Near each end of its stroke an air cylinder must shut its main exhaust, so that trapped air slows the piston. The part that does this sits on the rod, one on each side of the piston: 20,000 a year. Distances are from the piston's face.

- The cap's lip seal is made for an 18 mm plug. At the end of the stroke its lip lies 5.2 mm from the piston, and it must be engaged for about the last 25 mm.
- The cap's chamber narrows to 19.2 mm and ends at 33 mm.
- The rod is 12 f8, with an 8.47 mm shank through the piston. The rod's end faces clamp the part to the piston with 3,750 N; a hard landing adds up to 3.5 kN.
- A soft buffer with a 13.6 mm hole and a 1.7 mm web lies on the piston's face and must be held there.

A sleeve over the rod gives the 18 mm plug and leaves the rod itself plain. It is turned from 6061-T6 bar, with the outside and both bores in one chucking, so that the plug runs true in its seal.

Its length is 31.5 mm. The last 1.5 mm is a lead of 0.7 mm a side for the lip, so the full diameter reaches 30 mm and seals for about 25 mm. The tip stops 1.5 mm short of the chamber's end.

A 4 mm floor with an 8.5 mm hole takes the clamp. The rod's face bears on about 39 mm²: 95 MPa from the clamp, and some 185 MPa in a hard landing, under this alloy's yield of about 240.

At the piston end a 14 mm neck, 1.5 mm long, stretches the buffer's hole. The shoulder behind it pinches the 1.7 mm web by 0.2 mm.

The model, in FreeCAD:

```python
"""Cushion spigot."""

import FreeCAD as App
import Part
from FreeCAD import Vector

BREAK = 0.3
PISTON_HOLE = 8.5
CUSHION_D, CUSHION_L, CUSHION_FLOOR = 18, 31.5, 4
CUSHION_LEAD, CUSHION_LEAD_L = 0.7, 1.5
CUSHION_NECK_D, CUSHION_NECK_L = 14, 1.5  # its shoulder pinches the buffer's web to the piston
ROD_D = 12


def section(points):
    """Half section through (diameter, z) points, to be revolved about the Z axis."""
    half = [Vector(d / 2, 0, z) for d, z in points]
    return Part.Face(Part.makePolygon(half + half[:1]))


CUSHION_NECK = [(CUSHION_NECK_D - 2 * BREAK, 0), (CUSHION_NECK_D, BREAK), (CUSHION_NECK_D, CUSHION_NECK_L), (CUSHION_D, CUSHION_NECK_L)]
CUSHION_BORE = [(ROD_D + 2 * BREAK, CUSHION_L), (ROD_D, CUSHION_L - BREAK), (ROD_D, CUSHION_FLOOR), (PISTON_HOLE + 2 * BREAK, CUSHION_FLOOR)]
CUSHION_TIP = [(CUSHION_D, CUSHION_L - CUSHION_LEAD_L), (CUSHION_D - 2 * CUSHION_LEAD, CUSHION_L)]

spigot = section([
    (PISTON_HOLE, BREAK), (PISTON_HOLE + 2 * BREAK, 0), *CUSHION_NECK, *CUSHION_TIP, *CUSHION_BORE,
    (PISTON_HOLE, CUSHION_FLOOR - BREAK)]).revolve(Vector(0, 0, 0), Vector(0, 0, 1), 360)

result = spigot
Part.show(result)
```
